A fast gear in a servo turns freely on a slower gear's shaft, to save an axle. This is its pinion. Heights run up from the bush face that it stands on.

- Shaft: hardened steel, 2.98 mm across, turning at 200 rpm; at z = 2.85 it widens to a 4 mm collar, with a 0.3 mm fillet; it can lift 0.15
- It drives a 44-tooth wheel at 8.85 mm centres: module 0.3, shift -0.6, pressure angle 20°, z = 1.35 to 2.85; ratio 2.93
- A driving wheel is fixed on it from below; its hole runs from z = 0 to 1.0, with a 4.2 mm bore and grooves out to 4.90 that match this pinion's teeth
- 2,900 rpm running free, 0.095 N m at stall
- Greased for life; 15,000 a year

It runs at 2,900 rpm on a hard shaft, so the bore has to be hard and true. I turn it from 16MnCr5, hob and case-harden it, and grind bore and wheel seat in one holding.

The bore is 3.02 mm: 0.04 of play, some of which goes when the wheel is pressed on. That is also why the press is light, 0.01 mm, on a seat ground to 4.91. The fifteen teeth are shifted outward by 0.6 to suit their mate. This puts their roots at 4.11 mm and leaves 0.55 of wall round the bore; unshifted, it would be 0.37.

The teeth run the whole 2.85 mm. The lowest 1.0 is cut down to form the wheel's spline, and the full teeth above stop the wheel. At stall they carry 0.095 / 0.00225 = 42 N. A 0.3 mm chamfer at the top of the bore clears the shaft's fillet, so the pinion meets the collar flat.

The part in FreeCAD (millimetres):

```python
"""First pinion."""

import math
import FreeCAD as App
import Part
from FreeCAD import Vector

BREAK = 0.15  # chamfer of small turned edges
SLACK = 0.1  # between faces that mustn't meet, and the finest chamfer


class Gear:
    def __init__(self, module, teeth, shift):
        self.module = module
        self.teeth = teeth
        self.shift = shift
        self.pitch_r = module * teeth / 2
        self.tip_r = self.pitch_r + module * (1 + shift)
        self.root_r = self.pitch_r - module * (1.25 - shift)


PRESSURE_ANGLE = 20
THINNING = 0.01  # off each tooth: 0.02 of backlash in a mesh
FIRST_PINION = Gear(0.3, 15, 0.6)
FIRST_FACE = 1.3
SECOND_FACE = 1.5
END_PLAY = 0.15  # of each gear and of the output: more than the heights that make it can stray
GEAR_GAP = END_PLAY + 0.2  # between gears that pass over each other
LIGHT_PRESS = 0.01


class Seat:
    """A pinion's teeth, cut down to d, are the spline that its wheel is pressed on."""

    def __init__(self, d, press):
        self.ground_d = d + press


FIRST_SEAT = Seat(4.9, LIGHT_PRESS)
JOURNAL_FILLET = 0.3
BUSH_BORE = 3
FLANGE_T = 0.6
JOURNAL_PLAY = 0.02  # 0.015 once the bush is pressed in
JOURNAL_D = BUSH_BORE - JOURNAL_PLAY
FIRST_PINION_BORE = JOURNAL_D + 0.04  # over 0.03 of play is left once the wheel is pressed on
NEST_H = 0.3
DECK_Z = 30.1
FIRST_PINION_Z = DECK_Z + FLANGE_T
FIRST_WHEEL_Z = FIRST_PINION_Z - NEST_H
SECOND_WHEEL_Z = FIRST_WHEEL_Z + FIRST_FACE + GEAR_GAP
THIRD_PINION_Z = SECOND_WHEEL_Z + SECOND_FACE + GEAR_GAP
FIRST_PINION_TOP_Z = THIRD_PINION_Z - GEAR_GAP


def half_section(corners):
    """(radius, height) corners, to be revolved about z."""
    points = [Vector(r, 0, z) for r, z in corners]
    return Part.Face(Part.makePolygon(points + points[:1]))


def tooth_gaps(gear, height):
    """The involute gaps of a gear that has a tooth on +x."""
    pressure = math.radians(PRESSURE_ANGLE)
    base_r, outer_r = gear.pitch_r * math.cos(pressure), gear.tip_r + 0.01
    start_r = max(base_r, gear.root_r)
    gap_at_pitch = gear.module * (math.pi / 2 - 2 * gear.shift * math.tan(pressure)) + THINNING

    def flank_point(radius):
        roll = math.acos(min(1, base_r / radius))
        angle = gap_at_pitch / (2 * gear.pitch_r) + math.tan(roll) - roll - (math.tan(pressure) - pressure)
        return Vector(radius * math.cos(angle), radius * math.sin(angle), 0)

    flank = [flank_point(start_r + (outer_r - start_r) * (k / 5) ** 1.5) for k in range(6)]
    foot = flank[0] * (gear.root_r / start_r)
    spline = Part.BSplineCurve()
    spline.interpolate(flank)
    half = [Part.LineSegment(foot, flank[0]).toShape()] if gear.root_r < base_r else []
    half += [
        spline.toShape(),
        Part.LineSegment(flank[-1], Vector(outer_r + gear.module, 0, 0)).toShape(),
    ]
    other_half = [edge.mirror(Vector(0, 0, 0), Vector(0, 1, 0)) for edge in half]
    root = Part.Arc(foot, Vector(gear.root_r, 0, 0), Vector(foot.x, -foot.y, 0)).toShape()
    outline = Part.Wire(half + other_half[::-1] + [root])
    gap = Part.Face(outline).extrude(Vector(0, 0, height))
    return [
        gap.rotated(Vector(0, 0, 0), Vector(0, 0, 1), (k + 0.5) * 360 / gear.teeth)
        for k in range(gear.teeth)
    ]


def chamfered(radius, low, high, below=0.0, above=0.0):
    """One diameter of a profile, with a chamfer at either end."""
    start = [(radius - below, low), (radius, low + below)] if below else [(radius, low)]
    end = [(radius, high - above), (radius - above, high)] if above else [(radius, high)]
    return start + end


def closed(profile, bore, above):
    """The half section of a profile round a bore, which has a lead-in at the top."""
    low, high, r = profile[0][1], profile[-1][1], bore / 2
    return half_section(profile + [(r + above, high), (r, high - above), (r, low)])


def first_pinion_profile():
    """Origin on the bush's flange."""
    shoulder = FIRST_FACE - NEST_H
    return [
        *chamfered(FIRST_SEAT.ground_d / 2, 0, shoulder, below=SLACK),
        *chamfered(FIRST_PINION.tip_r, shoulder, FIRST_PINION_TOP_Z - FIRST_PINION_Z, above=BREAK),
    ]


section = closed(first_pinion_profile(), FIRST_PINION_BORE, above=JOURNAL_FILLET)
# the revolution starts in a gap, which keeps its seam off the teeth
section.rotate(Vector(0, 0, 0), Vector(0, 0, 1), 180 / FIRST_PINION.teeth)
pinion = section.revolve(Vector(0, 0, 0), Vector(0, 0, 1), 360)
pinion = pinion.cut(tooth_gaps(FIRST_PINION, FIRST_PINION_TOP_Z - FIRST_PINION_Z))

result = pinion
Part.show(result)
```
